Under the projecting front edge of a dresser's worktop, and again under its top, a decorative strip leads the eye down to the carcass and hides the gap above the doors or drawers.

Datum: the carcass's front face, the underside of the board above, the middle of the width.

- The board above projects 49 forward. Three 8 mm dowels come down from it, 20 forward, at the middle and 440 to each side, reaching 19 down.
- Side strips of the same section meet it at the carcass's corners, 488.5 to each side. No end grain may show.
- The three strips are glued under the board first; the whole is then lowered over the carcass.
- Doors and drawers have their top edge 93 down, and need 2 of clearance.
- It is knocked, dusted and used as a handhold when the board is lifted.
- The shop can't cut deep profiles itself.
- 1000 a year.

Since the shop can't cut this section, it buys pine in profiled lengths, then saws and bores it. One profile serves both places.

It is 90 high, which closes the gap and leaves 3 above the doors. At the top it stands out 47, just inside the board's edge. A hollow of 100 radius sweeps in from a 6.7 lip to a small quarter round and a fillet, 10 out at the foot.

Both ends are mitred, so the strip is 978 long at its back and 1071 at its outer face. The back stands 0.5 clear of the carcass, and its lower edge has a 3 mm chamfer, so the glued frame finds its way down.

The dowel holes are 20 deep. At their outer side the wood is still 38 high, so 18 remains below them.

The part in CadQuery (millimetres):

```python
"""Front moulding."""

from math import sqrt
import cadquery as cq

WIDTH = 977
MOULD_H, MOULD_OUT, COVE_R, BEAD_R, FILLET_H, FILLET_OUT = 90, 47, 100, 5, 5, 10
COVE_Z, COVE_OUT = FILLET_H + BEAD_R - MOULD_H, FILLET_OUT + BEAD_R
LIP_Z = COVE_Z + sqrt(COVE_R**2 - (COVE_R + COVE_OUT - MOULD_OUT) ** 2)
MOULD_DOWEL_OUT = 20
MOULD_DOWEL_X = (-440, 0, 440)
MOULD_PLAY, MOULD_LEAD = 0.5, 3  # room and lead-in behind, so that the glued frame drops over the carcass
DOWEL_D = 8
EDGE_HOLE = 20


def moulding_profile():
    """Across the moulding, with the carcass's face and the top's underside through the origin."""
    bead, lip = (-FILLET_OUT, FILLET_H - MOULD_H), (-MOULD_OUT, LIP_Z)
    bead_mid = (-FILLET_OUT - BEAD_R / sqrt(2), COVE_Z - BEAD_R / sqrt(2))
    return (
        cq.Workplane("YZ")
        .moveTo(*bead)
        .threePointArc(bead_mid, (-COVE_OUT, COVE_Z))
        .tangentArcPoint(lip, relative=False)
        .lineTo(-MOULD_OUT, 0)
        .lineTo(-MOULD_PLAY, 0)
        .lineTo(-MOULD_PLAY, MOULD_LEAD - MOULD_H)
        .lineTo(-MOULD_PLAY - MOULD_LEAD, -MOULD_H)
        .lineTo(-FILLET_OUT, -MOULD_H)
        .close()
    )


def moulding(start, end):
    """A length along x, mitred at both ends."""
    plan = (
        cq.Workplane("XY")
        .polyline([(start, 0), (end, 0), (end + MOULD_OUT, -MOULD_OUT), (start - MOULD_OUT, -MOULD_OUT)])
        .close()
        .extrude(-MOULD_H)
    )
    return moulding_profile().extrude(WIDTH, both=True).intersect(plan)


strip = (
    moulding(-WIDTH / 2, WIDTH / 2)
    .copyWorkplane(cq.Workplane("XY"))
    .pushPoints([(x, -MOULD_DOWEL_OUT) for x in MOULD_DOWEL_X])
    .hole(DOWEL_D, EDGE_HOLE)
)

result = strip
```
